Design the last gear of a toy car's gearbox, the one that turns the output shaft. The shaft is a steel hexagon, 3 mm across flats. The driver is a 12-tooth pinion of module 0.5 and 20° pressure angle, its teeth shifted out by 0.4 module, on a shaft 12.5 mm away.

Distances run along the output shaft from the end of a sleeve that this gear butts against. The pinion's teeth span −0.5 to 5.8 mm. Behind this gear, a faster one runs loose on the sleeve up to −0.2 mm, and a large wheel on the pinion's shaft ends at −0.5 mm. At 6.0 mm a boss round the pinion's shaft begins, close to this gear's rim. At 6.5 mm the output shaft's own bearing begins. The case wall is 10.2 mm from the output axis.

If a child holds the wheels, the motor stalls and this gear carries 0.17 N m. There is no clutch. It turns at about 50 rpm, dry. One per car, 100,000 cars a year.

Centres of 12.5 mm and a 12-tooth driver leave 38 teeth. I shift them in by 0.4 module, as far as the driver's are shifted out, and their tips reach 9.85 mm, inside the case wall. The load is 0.17 / 0.0095 = 18 N on the teeth, with no clutch to limit it, so I use all the width there is: a 5.8 mm face. With a form factor of 0.24 the root stress is 18 / (5.8 × 0.5 × 0.24) = 26 MPa, comfortable for acetal.

A solid disc so wide would sink and warp as it cools in the mould. I hollow one side, leaving a 2 mm web, a rim of about 1.9 mm under the teeth and a 6.6 mm hub.

The hub runs on to 6.3 mm, past the rim, and leaves 0.2 mm of end play to the bearing. Its bore is a straight hexagon, 2.98 mm across flats, a light push fit that drives over the full length.

The part in CadQuery (millimetres):

```python
"""Final gear."""

import math
import cadquery as cq

SIDES = (-1, 1)
DRAFT, BLEND = 1, 0.5
LEAN = math.tan(math.radians(DRAFT))
LEAD_IN = 0.3
HEX_GRIP = 2.98
MODULE, PRESSURE_ANGLE, BACKLASH, ROOT_FLARE = 0.5, 20, 0.1, 0.1
SHIFT = 0.4
TOOTH_FORM = (1.1, 1.15)  # addendum and dedendum in modules
LARGE_TEETH = 38
GEAR_FACE = 2.5
GEAR_GAP = 0.5
GEAR_HUB_D = 6
GATE_R, GATE_WELL_D, GATE_WELL = 5.2, 2, 0.4  # each wheel's gate is sunk in its back
FIRST_Y = 0.3
SECOND_Y = FIRST_Y + GEAR_FACE + GEAR_GAP
FINAL_Y = SECOND_Y + GEAR_FACE + GEAR_GAP
FINAL_FACE, FINAL_WEB, FINAL_RIM_R = 5.8, 2, 6.8  # 26 MPa at a tooth's root when the motor stalls
HUB_STACK_HALF = 12.6  # the end of this gear's hub, from the gearbox's middle; FINAL_Y is the gear's back, from there too


def polar(r, angle):
    return (r * math.cos(angle), r * math.sin(angle))


def post(d, start, end):
    """A round boss, d across at the height start, drafted toward the height end."""
    height = abs(end - start)
    way = math.copysign(1, end - start)
    cone = cq.Solid.makeCone(
        d / 2, d / 2 - height * LEAN, height, cq.Vector(0, 0, start), cq.Vector(0, 0, way)
    )
    return cq.Workplane(obj=cone)


def hub_bore(mouth, end):
    """The light push fit of a hub that is captive between its neighbours on a hexagonal shaft."""
    radii = (HEX_GRIP / 2 + LEAD_IN * 1.4, HEX_GRIP / 2 - 0.1)
    lead_in = cq.Solid.makeCone(*radii, radii[0] - radii[1], cq.Vector(0, 0, mouth))
    return (
        cq.Workplane("XY", origin=(0, 0, mouth))
        .polygon(6, HEX_GRIP / math.cos(math.pi / 6))
        .extrude(end - mouth)
        .union(cq.Workplane(obj=lead_in))
    )


def involute(angle):
    return math.tan(angle) - angle


def half_tooth(teeth, shift, r):
    """Half the angle that a tooth takes at the radius r."""
    alpha = math.radians(PRESSURE_ANGLE)
    base = MODULE * teeth / 2 * math.cos(alpha)
    thick = MODULE * (math.pi / 2 + 2 * shift * math.tan(alpha)) - BACKLASH / 2
    return thick / (MODULE * teeth) + involute(alpha) - involute(math.acos(min(base / r, 1)))


def toothed_wheel(teeth, shift, face):
    pitch_r, (addendum, dedendum) = MODULE * teeth / 2, TOOTH_FORM
    root = pitch_r + MODULE * (shift - dedendum)
    base = pitch_r * math.cos(math.radians(PRESSURE_ANGLE))
    tip = pitch_r + MODULE * (shift + addendum)
    flank = [
        (root - 0.01, half_tooth(teeth, shift, base) + ROOT_FLARE / root),
        *((r, half_tooth(teeth, shift, r)) for r in (base, (base + tip) / 2, tip)),
    ]
    rise, fall = ([polar(r, side * angle) for r, angle in flank] for side in SIDES)
    tooth = (
        cq.Workplane("XY")
        .moveTo(*rise[1])
        .lineTo(*rise[0])
        .lineTo(*fall[0])
        .lineTo(*fall[1])
        .threePointArc(fall[2], fall[3])
        .lineTo(*rise[3])
        .threePointArc(rise[2], rise[1])
        .close()
        .extrude(face)
        .val()
    )
    return (
        cq.Workplane("XY")
        .circle(root)
        .extrude(face)
        .polarArray(0, 0, 360, teeth)
        .eachpoint(lambda loc: tooth.moved(loc), combine=True)
    )


top = HUB_STACK_HALF - FINAL_Y
pocket = post(2 * FINAL_RIM_R, FINAL_FACE, FINAL_WEB).faces("<Z").edges().fillet(BLEND)
gate_well = post(GATE_WELL_D, 0, GATE_WELL).translate((GATE_R, 0, 0))

result = (
    toothed_wheel(LARGE_TEETH, -SHIFT, FINAL_FACE)
    .cut(pocket)
    .union(post(GEAR_HUB_D + 0.6, FINAL_WEB, top))
    .cut(hub_bore(0, top))
    .cut(gate_well)
)
```
